Connecting rod, without its cap, for a plunger pump running at 650 rpm in splashed oil.

Measured from the crank pin's axis:
- The pin is 41.94 mm in diameter and 36 mm long between webs, with R3 fillets.
- The cap meets the rod on a plane through that axis. Two M12 screws, 30 mm to either side, reach 16.5 mm into the rod. Two 4 mm dowels stand 5 mm out of the cap, 27 mm to either side and 11 mm off the middle plane.
- The wrist pin is at 150 mm, in a bronze bush 23 mm outside and 20 mm long, pressed into the rod. The bush has a 4 mm oil hole on top, and oil drips from above.
- The small end swings 10.8° each way inside a 40 mm round bore.

The rod pushes with 8.8 kN and pulls with 2 kN. 1,800 a year are needed.

Cast A356 in T6 suits a short rod that mostly pushes. The shank is 18 mm thick and tapers from 23 to 18 mm wide, so 8.8 kN gives about 27 MPa near the eye. Its sides have 1° draft.

The big end runs directly on the pin. It is 35.6 mm wide, and 3 mm chamfers clear the fillets, which leaves 29.6 mm bearing: 8,800 / (42 x 29.6) = 7 MPa. It is bored together with its cap, screwed and dowelled as a marked pair. The dowels slide in 4.02 mm holes, and as both sit to one side the cap fits only one way round.

The 40 mm bore limits the eye. At 32 mm in diameter and 22 mm wide, its corners reach 19.2 mm from the bore's axis, inside the 20 mm available. A cup on top, 8 mm wide at its mouth, catches the drips and leads them through a 4 mm hole to the bush.

The model, in CadQuery:

```python
"""Rod, along +x from the crank pin's axis; its top is toward -y."""

import math
import cadquery as cq

DRAFT = 1
SIDES = (1, -1)
ROD = 150
BIG_END = 42
PIN_FILLET = 3
ROD_W = 35.6
ROD_RING = 30
ROD_SCREW_Y = 30
ROD_EAR = 39
ROD_EAR_W = 32
ROD_BOSS = 24
DOWEL_IN_CAP = 7
ROD_DOWEL_FITS = (3.98, 4.02)
ROD_DOWELS = [(s * 27, 11) for s in SIDES]  # both to one side, so that the cap fits one way only
EYE_D = 32
EYE_W = 22
EYE_BUSH = (20, 23, 20)
SHANK = (23, 18)
ROD_TAP = (12, 1.75, 24)
OIL_HOLE = 4
OIL_CUP = 8


def turned(outside):
    """A round solid along z."""
    points = [(0, outside[0][1])] + [(d / 2, z) for d, z in outside] + [(0, outside[-1][1])]
    return cq.Workplane("XZ").polyline(points).close().revolve(360, (0, 0, 0), (0, 1, 0))


def link(a, ra, b, rb):
    """Two circles on the x axis and the band between their common tangents."""
    c = (ra - rb) / (b - a)
    s = math.sqrt(1 - c**2)
    return (
        cq.Workplane("XY")
        .moveTo(b + c * rb, -s * rb)
        .threePointArc((b + rb, 0), (b + c * rb, s * rb))
        .lineTo(a + c * ra, s * ra)
        .threePointArc((a - ra, 0), (a + c * ra, -s * ra))
        .close()
    )


def drafted(outline, half):
    """The outline drawn out to both sides of its parting at z = 0."""
    return outline.extrude(half, taper=DRAFT).mirror("XY", union=True)


def big_end():
    """Half a big end on +x, as cast."""
    ears = cq.Sketch().rect(2 * ROD_BOSS, 2 * ROD_EAR + 0.4).vertices().fillet(2)
    return (
        turned([(2 * ROD_RING - 0.8, -ROD_W / 2), (2 * ROD_RING, 0), (2 * ROD_RING - 0.8, ROD_W / 2)])
        .union(drafted(cq.Workplane("XY").placeSketch(ears), ROD_EAR_W / 2))
        .intersect(cq.Workplane("YZ").rect(3 * ROD_EAR, 2 * ROD_W).extrude(2 * ROD_RING))
    )


def rod_shank():
    eye = turned([(EYE_D - 0.5, -EYE_W / 2), (EYE_D, 0), (EYE_D - 0.5, EYE_W / 2)])
    return (
        drafted(link(ROD_RING, SHANK[0] / 2, ROD, SHANK[1] / 2), SHANK[1] / 2)
        .union(drafted(link(ROD_RING - 8, 21, ROD_RING + 22, 9), SHANK[1] / 2 + 1))
        .union(eye.translate((ROD, 0, 0)))
    )


def big_bore():
    """Its chamfers clear the pin's fillets."""
    mouth = BIG_END + 2 * PIN_FILLET
    return turned([(mouth, -ROD_W / 2), (BIG_END, PIN_FILLET - ROD_W / 2), (BIG_END, ROD_W / 2 - PIN_FILLET), (mouth, ROD_W / 2)])


eye_bore = cq.Workplane("XY").center(ROD, 0).circle(EYE_BUSH[1] / 2).extrude(ROD_W / 2, both=True)
oil_hole = (
    turned([(OIL_HOLE, -EYE_D / 2), (OIL_HOLE, (OIL_HOLE - OIL_CUP) / 2), (OIL_CUP + 2, 1)])
    .rotate((0, 0, 0), (1, 0, 0), 90)
    .translate((ROD, -EYE_D / 2, 0))
)
screws = (
    cq.Workplane("YZ")
    .pushPoints([(s * ROD_SCREW_Y, 0) for s in SIDES])
    .circle(ROD_TAP[0] / 2)
    .extrude(ROD_BOSS + 1)
)
dowels = cq.Workplane("YZ").pushPoints(ROD_DOWELS).circle(ROD_DOWEL_FITS[1] / 2).extrude(DOWEL_IN_CAP)

result = (
    big_end()
    .union(rod_shank())
    .cut(big_bore())
    .cut(eye_bore)
    .cut(oil_hole)
    .cut(screws)
    .cut(dowels)
)
```
